Front half of a tiny gimbal camera's case, please. The pitch axis runs along x through the origin, with +x to the left as you face ahead; y is the distance ahead of it, z up; mm throughout.

The back half meets yours at y 0 and brings two thread-forming 1.7 screws at x −4, z ±6. The fork's ears stand at x ±12.3 and its crossbar 11.8 behind the axis; neither may be touched as the camera pitches from 35° up to 105° down.

- Camera module: lens axis at x 3, z 0. Holder 9.6 square with its front face at y 5.5, barrel Ø9. It is glued in and must stay square to the case.
- Cover glass: 18.4×15.4×0.6, its outer face at y 11.
- Pitch motor's rotor: Ø11, x −10.05 to −6.8, on the pitch axis, glued to your part. Its stator, also Ø11, is fixed to the ear from x −12.3 to −10.1 and needs an opening in your side.
- Bearing: Ø7, x 8 to 11, on the same axis. A fixed Ø3 pin enters it from the ear.

The motor gives at most 6 mN m, so weight counts more than strength. Dust should stay out. We build 30,000 a year.

With so little torque to move it, the case is thin: ABS, injection moulded, with 1.1 mm walls. It is 23.2 mm wide, which leaves 0.7 mm to each ear, and 19 mm high, which leaves 0.6 mm to the crossbar when the camera looks 105° down.

Rotor and bearing lie on the joint plane, so each half holds them in half-round cradles cut into ribs. The back half then closes over them, and nothing has to be threaded in from the side. The bearing has three ribs about 0.7 mm thick, at z 0 and ±2.5, whose hollowed ends cradle it. A single broad rib would make 3.2 mm of solid ABS with the side wall, beside walls of 1.1 mm; it would sink and add about 0.2 g.

Ribs above and below the lens guide the module's holder with under 0.1 mm of play and end in a shoulder at y 5.5. The glue goes there, so the module sits square on moulded faces. A 9.1 mm hole centres its barrel.

The glass lies in a pocket 0.6 mm deep, flush with the front, and covers that hole against dust. Two bosses at x −4 take the screws from behind, with pilot holes of 1.3 mm. Everything inside draws straight back.

The part in CadQuery (millimetres):

```python
"""Camera front. Ahead is -y here, so the brief's y 11 lies at y = -11."""

import math
import cadquery as cq

DRAFT = math.tan(math.radians(0.8))
PILOT_D = 1.3
PILOT_DEPTH = 4.8
BEARING_D = 7
BEARING_W = 3
CAMERA_X = 11.6
CAMERA_Z = 9.5
CAMERA_FRONT = 11
LENS_X = 3
GLASS = (18.4, 15.4, 0.6)
CAMERA_SCREW = (-4, 6)
HOLDER_W = 9.6
HOLDER_FACE = 5.5
SERVO_D = 11
IDLER_X = 8
SIDES = (1, -1)


def outline(x0, x1, z0, z1, r, ahead, inset):
    """A closed oblong wire with corner radius r, moved in by inset, at y = -ahead."""
    wire = (
        cq.Workplane("XZ", origin=((x0 + x1) / 2, -ahead, (z0 + z1) / 2))
        .rect(abs(x1 - x0) - 2 * inset, abs(z1 - z0) - 2 * inset)
        .val()
    )
    return wire.fillet2D(r - inset, wire.Vertices()) if r else wire


def slab(x0, x1, z0, z1, r, *levels):
    """A ruled body through one oblong at levels (ahead, inset)."""
    wires = [outline(x0, x1, z0, z1, r, ahead, inset) for ahead, inset in levels]
    return cq.Workplane(obj=cq.Solid.makeLoft(wires, True))


def block(x0, x1, z0, z1, back, front, r=0.0, slope=0.0):
    """An oblong block that narrows toward the front by slope."""
    return slab(x0, x1, z0, z1, r, (back, 0), (front, slope * (front - back)))


def post(x0, x1, d):
    """A round pin on the pitch axis."""
    return cq.Workplane("YZ", origin=(x0, 0, 0)).circle(d / 2).extrude(x1 - x0)


def camera_front_body(depth=0.0):
    return slab(
        -CAMERA_X, CAMERA_X, -CAMERA_Z, CAMERA_Z, 3.4,
        (-depth, depth),
        (CAMERA_FRONT - 2.4 - depth * 0.3, depth + 0.2),
        (CAMERA_FRONT - depth * 1.5, 1.2 + depth * 0.6),
    )


def camera_cradles(case, body):
    """A rib that seats the pitch motor's rotor, and three thin ones for the idler bearing, which don't sink the side wall."""
    ribs = [(-8.7, -7.5, -9, 9), *((IDLER_X + 0.4, CAMERA_X - 0.3, z - 0.3, z + 0.3) for z in (-2.5, 0, 2.5))]
    for rib in ribs:
        case = case.union(block(*rib, 0, 12, slope=-DRAFT / 1.5).intersect(body))
    return (
        case.cut(post(-13, -9.2, SERVO_D + 0.5))
        .cut(post(-10, -6.7, SERVO_D + 0.06))
        .cut(post(IDLER_X, IDLER_X + BEARING_W, BEARING_D))
        .cut(post(IDLER_X + 1, 13, BEARING_D - 1.2))
    )


def make_camera_front():
    width, height, thick = GLASS
    body = camera_front_body(0.5)
    case = camera_front_body().cut(camera_front_body(1.1))
    case = camera_cradles(case, body)

    x, z = CAMERA_SCREW
    for side in SIDES:
        boss = block(x - 1.7, x + 1.7, side * (z - 1.7), side * 12, 0, 12, 1.6, -DRAFT)
        case = case.union(boss.intersect(body))
    case = case.cut(
        cq.Workplane("XZ").pushPoints([(x, side * z) for side in SIDES]).circle(PILOT_D / 2).extrude(PILOT_DEPTH)
    )

    # Four ribs key the camera module's square holder and give it the shoulder on which it is glued
    half = HOLDER_W / 2 + 0.03
    for a in SIDES:
        for b in SIDES:
            for inner, face in ((half + 0.04, 1.6), (half - 1, HOLDER_FACE)):
                rib = block(LENS_X + a * 2.8, LENS_X + a * 3.9, b * inner, b * 12, face, 12, slope=-DRAFT * 0.7)
                case = case.union(rib.intersect(body))

    glass = (
        cq.Workplane("XZ", origin=(0, thick - CAMERA_FRONT, 0))
        .rect(width + 0.1, height + 0.1)
        .extrude(12 - CAMERA_FRONT + thick)
        .edges("|Y")
        .fillet(2.8)
    )
    lens = cq.Workplane("XZ", origin=(LENS_X, -8, 0)).circle(9.1 / 2).extrude(4)
    return case.cut(glass).cut(lens)


result = make_camera_front()
```
